Needed: the spring contact of an RJ45 jack whose tail is soldered in the front row of the board. Four go in each module, 800,000 a year.

The plug's blade slides in from the front, presses the contact down and wipes along it. The contact must press back with at least 0.98 N, at 0 to 70 °C, and survive repeated plugging.

Positions in mm, y rearward from the module's stop, z from its lowest face. Neighbours stand at 1.02 pitch. An insulating floor, top z 4.2, has a groove 0.6 wide from y −15.75, bottom z 1.80, then a bed 0.46 wide from y −6.8 at z 1.85. A cross slot at y −6.43 to −5.57 stops it from sliding. Its tip lies in a guide slot with its roof at z 6.57, y −8.6 to −6.4. The board spans z 4.85 to 5.85, with a 0.85 hole at y −4.0.

A force of 1 N in a few millimetres needs a spring that also conducts and solders: phosphor bronze in spring temper, gold plated. At this volume a progressive die and multi-slide make it from strip.

The section is 0.48 mm wide and 0.4 mm thick, which leaves 0.54 mm between neighbouring arms. The lower leg lies in the bed, 0.02 mm tight. At the front it turns back in a hairpin, so the blade slides along the arm instead of meeting its end. The bends there have an inside radius of 0.8 mm, twice the thickness, to avoid cracks.

The arm rises at 5° and then 27° to a tip at y −7.6. Free, the tip stands about 0.28 mm above the guide's roof, which preloads it. I estimate 1.05 to 1.45 N on a seated plug; to be tested.

Tangs 0.68 mm wide and 0.8 mm long fill the cross slot but for 0.03 mm at each end. The tail stands 0.5 mm through the board, with a chamfered point to find its hole.

The part in CadQuery (millimetres):

```python
"""Contact."""

from math import radians, tan
import cadquery as cq

BELLY = 2.6
PIVOT_Z = 1.95
CRANK = 1.15
PIN_Z = PIVOT_Z - CRANK
PIN_D = 0.9
SLIDER_TOP = PIN_Z + PIN_D / 2
BOARD_Z = BELLY + 2.25
BOARD_THICK = 1.0
BOARD_TOP = BOARD_Z + BOARD_THICK
KEEL_Z = SLIDER_TOP + 0.05
CONTACT_WIDTH = 0.48
CONTACT_THICK = 0.4
CONTACT_ANGLES = (5, 27)
GROOVE_Z = KEEL_Z + 0.5
HAIRPIN_Y = -15.4
KINK_Y = -12.3
TIP_Y = -7.6
CONTACT_RADII = (0.8, 0.8, 0.8, 2.0)
BED_Z = GROOVE_Z + 0.05
TANG_WIDTH = 0.68
SHORT_TAIL = -4.0
LONG_TAIL = -2.7
TAIL_TOP = BOARD_TOP + 0.5
TAIL_POINT = 0.12
COMB_BACK = (-6.4, -5.6)
LEG_Z = BED_Z + CONTACT_THICK / 2
KNEE_Z = LEG_Z + 1.95
KINK_Z = KNEE_Z + (KINK_Y - HAIRPIN_Y) * tan(radians(CONTACT_ANGLES[0]))
TIP_Z = KINK_Z + (TIP_Y - KINK_Y) * tan(radians(CONTACT_ANGLES[1]))
CONTACT_LINES = {y: [(y, TAIL_TOP), (y, LEG_Z), (HAIRPIN_Y, LEG_Z), (HAIRPIN_Y, KNEE_Z), (KINK_Y, KINK_Z), (TIP_Y, TIP_Z)]
                 for y in (SHORT_TAIL, LONG_TAIL)}


def span(width, middle=0):
    return middle - width / 2, middle + width / 2


def block(x, y, z):
    """A box between two x, two y and two z."""
    return (
        cq.Workplane("XY")
        .box(abs(x[1] - x[0]), abs(y[1] - y[0]), abs(z[1] - z[0]))
        .translate((sum(x) / 2, sum(y) / 2, sum(z) / 2))
    )


def strip(corners, radii, thickness):
    """The edge view of a bent strip."""
    points = [cq.Vector(*corner) for corner in corners]
    ways = [(b - a).normalized() for a, b in zip(points, points[1:])]

    def side(offset):
        """The ends of the lines along one side of the strip."""
        normals = [cq.Vector(-way.y, way.x) * offset for way in ways]
        ends = [points[0] + normals[0]]
        for i, r in enumerate(radii):
            setback = (r + thickness / 2) * tan(ways[i].getAngle(ways[i + 1]) / 2)
            ends.append(points[i + 1] - ways[i] * setback + normals[i])
            ends.append(points[i + 1] + ways[i + 1] * setback + normals[i + 1])
        ends.append(points[-1] + normals[-1])
        return [(p.x, p.y) for p in ends]

    left = side(thickness / 2)
    right = side(-thickness / 2)[::-1]
    sketch = cq.Workplane("YZ").moveTo(*left[0])
    for start, end in zip(left[1:-1:2], left[2:-1:2]):
        sketch = sketch.lineTo(*start).tangentArcPoint(end, relative=False)
    sketch = sketch.lineTo(*left[-1]).lineTo(*right[0])
    for start, end in zip(right[1:-1:2], right[2:-1:2]):
        sketch = sketch.lineTo(*start).tangentArcPoint(end, relative=False)
    return sketch.lineTo(*right[-1]).close()


tail = SHORT_TAIL

contact = (
    strip(CONTACT_LINES[tail], CONTACT_RADII, CONTACT_THICK)
    .extrude(CONTACT_WIDTH / 2, both=True)
    .faces(cq.selectors.NearestToPointSelector((0, tail, TAIL_TOP)))
    .edges("|Y")
    .chamfer(TAIL_POINT)
    .union(block(span(TANG_WIDTH), COMB_BACK, span(CONTACT_THICK, LEG_Z)))
)

result = contact
```
